A hand lever valve has to be fixed on top of a 30 mm square handle tube with a 2 mm wall. The valve's base is 50 mm wide and runs from 20 mm in front of the lever's axis to 132 mm behind it; two M4 screws come down through it, 64 and 75.5 mm behind the axis and 14 mm to opposite sides, and reach 4.5 mm below the base. A hand may push the lever with 100 N, 122 mm above the base, in wet and dusty yards. Production is 150 a year.

The screws stand near the tube's edges, and its 2 mm wall is too thin for a good thread. A plate welded on top solves both.

It is 5 mm thick. The M4 screws use 4.5 mm of that and stop short of the tube. The push on the lever makes 12 N m, while the screws are only 11.5 mm apart lengthwise. I therefore make the plate as long as the valve's base, 152 mm. The valve then props itself on the far end of the plate, at least 56 mm from the screws, and each screw sees only about 100 N. The width is 50 mm, like the valve; it overhangs the tube on both sides and leaves a corner below for the weld. Both screw holes open at that corner, so the weld is left out for 10 mm to either side of each; otherwise it would run into the threads.

S235 is enough at these loads. The outline is laser cut with 2 mm corners, and the two holes are drilled and tapped.

CAD program (build123d, mm):

```python
"""Valve plate."""

from math import radians, tan
from build123d import *

Z = Vector(0, 0, 1)
M4 = (4, 0.7, 3.3)
REAM_SHORT = 0.6  # a reamer stops so far above the drill's cone
VALVE_W = 50
VALVE_PLATE_T = 5
HEAD_Y = 20
TAIL_END = 132
VALVE_SCREWS = [(14, 75.5), (-14, 64)]


def rounded(corners):
    """A polygon; a third number rounds that corner."""
    with BuildSketch() as sketch:
        Polygon(*[c[:2] for c in corners], align=None)
        for x, y, r in (c for c in corners if len(c) == 3):
            fillet(sketch.vertices().sort_by_distance((x, y, 0))[0], r)
    return sketch.sketch


def section(points):
    """Half a section (radius, z), to revolve about Z."""
    return Plane.XZ * rounded(points)


def hole(at, along, d, depth, **more):
    return dict(at=tuple(at), along=tuple(along), d=d, depth=depth, **more)


def tapped(at, along, thread, length, depth, **more):
    return hole(at, along, thread[2], depth, tap=thread[0], pitch=thread[1], tap_depth=length, **more)


def through(at, thread, thickness, **more):
    """A thread right through a plate, from its top."""
    return tapped((*at, thickness), -Z, thread, thickness + 2 * thread[1], thickness + 4 * thread[1], **more)


def drill(holes):
    """Cuts drilled, reamed, tapped and countersunk holes; a depth is that of the full diameter, and the drill's point lies beyond."""
    for h in holes:
        r, depth = h["d"] / 2, h["depth"]
        mouth = [(r, 0)]
        if "ream" in h:
            mouth = [(h["ream"] / 2, 0), (h["ream"] / 2, depth - REAM_SHORT), (r, depth - REAM_SHORT)]
        if "tap" in h:
            mouth = [(h["tap"] / 2, 0), (h["tap"] / 2, h["tap_depth"]), (r, h["tap_depth"])]
        if "countersink" in h:
            mouth = [(h["countersink"] / 2, 0), (mouth[0][0], h["countersink"] / 2 - mouth[0][0]), *mouth[1:]]
        place = Plane(h["at"], z_dir=h["along"]).location
        revolve(place * section([(0, 0), *mouth, (r, depth), (0, depth + r / tan(radians(59)))]), Axis(h["at"], h["along"]), mode=Mode.SUBTRACT)


VALVE_PLATE_HOLES = [through(p, M4, VALVE_PLATE_T) for p in VALVE_SCREWS]
holes = VALVE_PLATE_HOLES

with BuildPart() as plate:
    with BuildSketch():
        with Locations((0, (TAIL_END - HEAD_Y) / 2)):
            RectangleRounded(VALVE_W, TAIL_END + HEAD_Y, 2)
    extrude(amount=VALVE_PLATE_T)
    drill(holes)

result = plate.part
```
